A quadcopter's battery rides on this plate, which closes the frame above the circuit boards. It rests on three posts, 3.5 mm thick, at (±10.5, -47) and (0, 40) mm from the craft's centre (x left, y aft), each with an M2 x 6 screw from above that needs at least 4 mm of thread in the post. The battery is 30 mm wide, is centred on (0, -2), presses with up to 4.3 N in flight, and is held by a strap up to 20 mm wide that passes under the plate. A camera looks forward and up between the two nose posts, and its view should stay open. Bare boards below may touch the plate, so it mustn't conduct. The yearly need is 5,000.

The battery's load is small but the span is long, 87 mm from nose posts to tail post. I use 1.5 mm phenolic laminate, which insulates and leaves 4.5 mm of each screw in its post.

The deck is 25.4 mm wide, with two strap slots of 2 x 22 mm at x = ±10. Across the slots and the 10 mm centre hole, 11.4 mm of material remains. With the whole load at one point, the stress there is 93 N mm / (11.4 x 1.5² / 6) = 22 MPa, which the laminate bears easily.

The nose is forked back to y = -37.2, so the camera looks up between two ears. Behind the deck the plate shrinks to a strip about 5 mm wide, which sees about the same stress at its root.

Drilling and routing from sheet takes one set-up. The slots' 0.9 mm corners call for a 1.5 mm cutter.

The part in CadQuery (millimetres):

```python
"""Top plate."""

import cadquery as cq

NOSE_POST_X, NOSE_POST_Y, TAIL_POST_Y = 10.5, -47, 40
POSTS = [(-NOSE_POST_X, NOSE_POST_Y), (NOSE_POST_X, NOSE_POST_Y), (0, TAIL_POST_Y)]
BODY_Y = -2  # middle of the board bay and of the battery deck
M2_CLEAR = 2.2
EDGE_CHAMFER = 0.3
EAR_R, EAR_CORNER_R = 2.3, 2.2  # round each post
EAR_IN, EAR_OUT, EAR_TIP = NOSE_POST_X - EAR_R, NOSE_POST_X + EAR_R, NOSE_POST_Y - EAR_R
LEAF = [(-2.4, 2.3, 1.1), (1.7, 1.6, 3), (2.7, -2.2, 1.2), (-1.7, -2, 2.2)]  # a small lightening hole: x, y, corner radius
TOP_T, WAIST_HALF, DECK_HALF, TOP_TAIL_R = 1.5, 7.6, 12.7, 2.2
TOP_OUTLINE = [  # the +x half from nose to tail: x, y, corner radius
    (EAR_IN, -37.2, 8), (EAR_IN, EAR_TIP, EAR_CORNER_R), (EAR_OUT, EAR_TIP, EAR_CORNER_R), (EAR_OUT, -44.5, 10),
    (WAIST_HALF, -32.8, 14), (WAIST_HALF, -25.4, 14), (DECK_HALF, -15.8, 12), (DECK_HALF, 9.8, 2.2),
    (7.6, 12.3, 1.2), (6.6, 16.3, 4), (2.8, 18.2, 2.5), (TOP_TAIL_R, TAIL_POST_Y + TOP_TAIL_R, 2.1),
]
DECK_HOLE_D = 10
WAIST_HOLE_D, WAIST_HOLE_Y = 7, -29.7
STRAP_X, STRAP_L, STRAP_W, STRAP_R = 10, 22, 2, 0.9  # for a battery strap up to 20 wide
TOP_LEAF_AT = (4.4, 10.4)


def both_sides(half):
    """The corners of the +x half, followed by their mirror images."""
    return half + [(-x, y, r) for x, y, r in reversed(half)]


def rounded_polygon(corners):
    """A sketch through corners (x, y, radius)."""
    points = [(x, y) for x, y, _ in corners]
    shape = cq.Sketch().polygon(points + points[:1])
    for x, y, r in corners:
        shape = shape.reset().vertices(cq.selectors.NearestToPointSelector((x, y, 0))).fillet(r)
    return shape.reset()


plate = (
    cq.Workplane("XY")
    .placeSketch(rounded_polygon(both_sides(TOP_OUTLINE)))
    .extrude(TOP_T)
    .faces(">Z")
    .edges()
    .chamfer(EDGE_CHAMFER)
)

# strap slots and lightening holes
strap_slots = (
    cq.Sketch()
    .rarray(2 * STRAP_X, 1, 2, 1)
    .rect(STRAP_W, STRAP_L)
    .reset()
    .vertices()
    .fillet(STRAP_R)
    .reset()
)
slots = cq.Workplane("XY", origin=(0, BODY_Y, 0)).placeSketch(strap_slots).extrude(TOP_T)
leaf = (
    cq.Workplane("XY")
    .placeSketch(rounded_polygon([(TOP_LEAF_AT[0] + x, TOP_LEAF_AT[1] + y, r) for x, y, r in LEAF]))
    .extrude(TOP_T)
)
plate = plate.cut(slots).cut(leaf).cut(leaf.mirror("YZ"))

result = (
    plate.copyWorkplane(cq.Workplane("XY", origin=(0, 0, TOP_T)))
    .pushPoints([(0, BODY_Y)])
    .hole(DECK_HOLE_D)
    .pushPoints([(0, WAIST_HOLE_Y)])
    .hole(WAIST_HOLE_D)
    .pushPoints(POSTS)
    .hole(M2_CLEAR)
)
```
